Inside a robot's body, a depth sensor must look out through a window and 36° down. It stands over a flat deck, to which it has to be fixed. The deck has two M4 threads, 36 mm apart across the line of sight. Measured from the middle between them, the centre of the sensor's back lies 30.4 mm toward the window and 67 mm up. The sensor is 60 mm wide, 24 mm high and 18 mm deep, weighs 45 g, and has two M3 threads in its back, 22 mm to either side of its centre. A soft foam mask on its front is pressed 1 mm together with another at the window. Floor joints shake it, but nothing else loads it. The yearly need is 200.

With 45 g to carry and only soft foam to press on it, the angle matters more than strength, and a folded strip holds it. It is laser-cut from 2 mm 5052 aluminium, which folds without cracking at an inside radius of one thickness.

The strip is 60 mm wide, like the sensor, and has two bends. A foot lies on the deck and points away from the window, so its two 4.5 mm holes are open to a screwdriver from above. An upright rises 16 mm in front of the screws to about 49 mm over the deck. From there the sheet leans 36° toward the window and lies flat against the sensor's back, ending level with its top edge.

Two 3.4 mm holes take the M3 screws from behind. Holes and outline come from one cut, so the two bends decide how far down the sensor points. Sideways, the play of the M4 screws in their holes lets it turn by 0.8° each way, so the strip is set square to the line of sight before they are tightened.

The model, in FreeCAD:

```python
"""Sensor bracket B, where it stands in the robot: x runs toward the window, z up.

The middle between the deck's two threads is at (207, 0, 650).
"""

import FreeCAD as App
import Part
from FreeCAD import Vector
from math import cos, radians, sin

WALL = 3  # formed covers
LIP = ((249, 687), 36, 56)  # groove under the hood at end B: x, z of its root; lean of its upper and lower face
WINDOWS = (62, 26, 17.5)  # infrared filter: width, height, place on the slanted face
FRAME_T = 3
UPPER_Z = 647
UPPER_TOP = UPPER_Z + FRAME_T
TOF, TOF_GAP = (60, 24, 18), 6  # depth sensor, and its distance behind a body cover
BRACKET_T, BRACKET_W = 2, 60
SIDES = (-1, 1)

BRACKET_X = 223  # the upright of the sensor's bracket
CLEAR = {3: 3.4, 4: 4.5}  # ISO 273, medium

# the upper face of the groove at end B: out and down, and up along it
(root_x, root_z), lean, _ = LIP
OUT = Vector(cos(radians(lean)), 0, -sin(radians(lean)))
UP = Vector(sin(radians(lean)), 0, cos(radians(lean)))
SENSOR = Vector(root_x, 0, root_z) + UP * WINDOWS[2] - OUT * (WALL + TOF_GAP + TOF[2])  # middle of the sensor's back


def drill(shape, places, way, d):
    """Holes through the sheet whose surface is at the places; way looks into the sheet."""
    holes = [Part.makeCylinder(d / 2, 3 * BRACKET_T, p - way * BRACKET_T, way) for p in places]
    return shape.cut(holes)


def bent(points, t, width, radius=None):
    """A sheet bent along its middle line; the inside radius is one thickness unless given."""
    line = [Vector(x, 0, z) for x, z in points]
    ways = [(b - a).normalize() for a, b in zip(line, line[1:])]
    corners = []
    for p, a, b in zip(line, ways[:1] + ways, ways + ways[-1:]):
        n = Vector(-(a + b).z, 0, (a + b).x) * (t / 2 / (1 + a.dot(b)))
        corners.append((p, n, a.x * b.z - a.z * b.x))
    outline = [p - n for p, n, _ in corners] + [p + n for p, n, _ in corners[::-1]]
    face = Part.Face(Part.makePolygon(outline + outline[:1]))
    face.translate(Vector(0, -width / 2, 0))
    sheet = face.extrude(Vector(0, width, 0))
    for p, n, turn in corners[1:-1]:
        for side in SIDES:
            corner = p + n * side
            edges = [e for e in sheet.Edges if (e.CenterOfMass - corner).Length < 0.01]
            sheet = sheet.makeFillet((radius or t) + t * (side * turn < 0), edges)
    return sheet


def behind(along=0, x=None):
    """x, z on the middle line of the sheet behind the sensor: along its height, or where that line reaches x."""
    p = SENSOR + UP * along - OUT * (BRACKET_T / 2)
    return (p.x, p.z) if x is None else (x, p.z + UP.z * (x - p.x) / UP.x)


x, z = BRACKET_X, UPPER_TOP + BRACKET_T / 2

bracket = bent([(x - 26, z), (x, z), behind(x=x), behind(12)], BRACKET_T, BRACKET_W)
bracket = drill(bracket, [SENSOR + Vector(0, s * 22, 0) for s in SIDES], OUT * -1, CLEAR[3])
bracket = drill(bracket, [Vector(x - 16, s * 18, UPPER_TOP + BRACKET_T) for s in SIDES], Vector(0, 0, -1), CLEAR[4])

result = bracket
Part.show(result)
```
